A screwdriving bit 7.94 mm in diameter turns at 900 rpm and slides up to 30 mm through an aluminium vacuum seat, and it needs a bearing there that carries only light side load. The seat has a 12 mm bore, 16.5 mm deep, which opens at the rear into a 16 mm bore 5.5 mm deep; a lip seal 8 x 16 x 4 mm fills the last 4 mm of that and has to be kept from sliding further in. It runs indoors with little oil, at 150 pieces a year.

Surface speed is π x 7.94 mm x 15 turns a second = 0.37 m/s at light load, which suits a plain bronze bush and leaves no room problem as a ball bearing would. Phosphor bronze also spares the steel bit.

The body is 12.05 mm across for a 0.05 mm press in the 12 mm bore, and 12 mm long, one and a half bit diameters, to keep the bit straight. The bore is 8.1 mm. That leaves 0.16 mm on the bit before pressing, and the press can close some of it.

A flange 15 mm across and 1.5 mm thick stops the bush at the step. It fills exactly the gap between step and seal, so the seal has a firm floor. Both ends of the bore have a 0.3 mm lead-in for the bit, and the pressed end has a 0.4 mm chamfer. Turning and reaming in one chucking keeps bore and outside concentric.

The model, in build123d:

```python
"""Flanged bush."""

from dataclasses import dataclass, field
from build123d import *

REAR = (1, 0, 0)
LEAD_IN = 0.3
PRESS = 0.05  # on a bush that is pressed
BUSH_D, BUSH_BORE, BUSH_L, BUSH_FLANGE_D, BUSH_FLANGE_T = 12, 8.1, 12, 15, 1.5


def outline(corners, plane=Plane.XY):
    """A polygon; a third number on a corner is its radius, or its chamfer if negative."""
    with BuildSketch(plane) as sketch:
        Polygon(*[c[:2] for c in corners], align=None)
        for u, v, size in (c for c in corners if len(c) == 3 and c[2]):
            corner = sketch.vertices().sort_by_distance((u, v, 0))[0]
            fillet(corner, size) if size > 0 else chamfer(corner, -size)
    return sketch.sketch


def rectangle(u0, u1, v0, v1, corner=0):
    return [(u0, v0, corner), (u1, v0, corner), (u1, v1, corner), (u0, v1, corner)]


def boss(d, start, way, length, mode=Mode.ADD):
    with Locations(Plane(start, z_dir=way)):
        Cylinder(d / 2, length, align=(Align.CENTER, Align.CENTER, Align.MIN), mode=mode)


@dataclass
class Turned:
    """A round piece along x: outside and inside as (x, diameter, corner), grooves as (from, to, diameter), threads as (from, to, diameter, pitch)."""
    outside: list
    inside: list = field(default_factory=list)
    grooves: list = field(default_factory=list)
    recesses: list = field(default_factory=list)
    male: list = field(default_factory=list)
    female: list = field(default_factory=list)

    @property
    def length(self):
        return self.outside[-1][0] - self.outside[0][0]

    def section(self):
        inside = self.inside or [(self.outside[0][0], 0), (self.outside[-1][0], 0)]
        return outline([(x, d / 2, *corner) for x, d, *corner in self.outside + inside[::-1]])

    @property
    def threads(self):
        return [{"male": male, "d": d, "pitch": pitch, "from": [a, 0, 0], "to": [b, 0, 0]} for male, group in ((True, self.male), (False, self.female)) for a, b, d, pitch in group]


def turn(shape):
    revolve(shape.section(), Axis.X)
    for x0, x1, d in shape.grooves:
        revolve(outline(rectangle(x0, x1, d / 2, d)), Axis.X, mode=Mode.SUBTRACT)
    for x0, x1, d in shape.recesses:
        boss(d, (x0, 0, 0), REAR, x1 - x0, Mode.SUBTRACT)


BUSH = Turned([(0, BUSH_D + PRESS, -0.4), (BUSH_L, BUSH_D + PRESS), (BUSH_L, BUSH_FLANGE_D), (BUSH_L + BUSH_FLANGE_T, BUSH_FLANGE_D, -0.3)],
              [(0, BUSH_BORE, -LEAD_IN), (BUSH_L + BUSH_FLANGE_T, BUSH_BORE, -LEAD_IN)])

with BuildPart() as bush:
    turn(BUSH)

result = bush.part
```
